In a motor drive, a round circuit board 68 mm across must be insulated from the aluminium end shield behind it, yet pass its heat into that shield. The shield offers a flat annular land between radii of 28 and 34.9 mm, and a cover closes round it at 35 mm. Seen from the board, two M2 screws at radius 31 mm, at 55 and 235 degrees, draw the board down. Three live motor pins of 1.5 mm stand at radius 32 mm, at 160, 180 and 200 degrees, and come through 4 mm holes in the shield. The supply stays below 60 V. Board and land may lie up to 1 mm apart, and 9,000 pieces are needed a year.

The piece has to insulate and conduct heat at once, so it should be soft, thin and as wide as the land. I cut it from 0.5 mm silicone sheet with a die, which makes outline and holes in one stroke.

The ring runs from radius 27.8 to 34.8 mm. It laps the land's inner edge by 0.2 mm, so the board never faces bare metal there, and it stays clear of the cover outside. About 1,120 mm² lies between board and land. With a grade of 1 W/(m K) that gives some 0.45 K for each watt.

The pin holes are 2.5 mm wide. That leaves 0.5 mm round each pin, and the silicone still reaches inside the shield's 4 mm holes. The screw holes are 2.2 mm and hold the ring in place during assembly.

The part in CadQuery (millimetres):

```python
"""Large board pad. It covers the whole land of the end shield."""

import math
import cadquery as cq

stator = (75, 56, 20, 3)  # outside, bore, stack, end winding
board_d = 68
pin_d = 1.5  # the motor's three terminal pins

board_r = board_d / 2 - 3
coil_r = (stator[0] + stator[1] - 3) / 4
cover_bore = board_d + 2

BOARD_PAD = 0.5  # the pad insulates the board from the end shield, and takes its heat there
BOARD_ANGLES = (55, 235)
PHASE_ANGLES = (160, 180, 200)
BOARD_HOLE = 2.2


def around(r, angle):
    """A point at radius r and that angle."""
    return r * math.cos(math.radians(angle)), r * math.sin(math.radians(angle))


pad = (
    cq.Workplane("XY")
    .circle(cover_bore / 2 - 0.2)
    .circle(board_r - 3.2)
    .pushPoints([around(board_r, k) for k in BOARD_ANGLES])
    .circle(BOARD_HOLE / 2)
    .pushPoints([around(coil_r, k) for k in PHASE_ANGLES])
    .circle(pin_d / 2 + 0.5)
    .extrude(BOARD_PAD)
)

result = pad
```
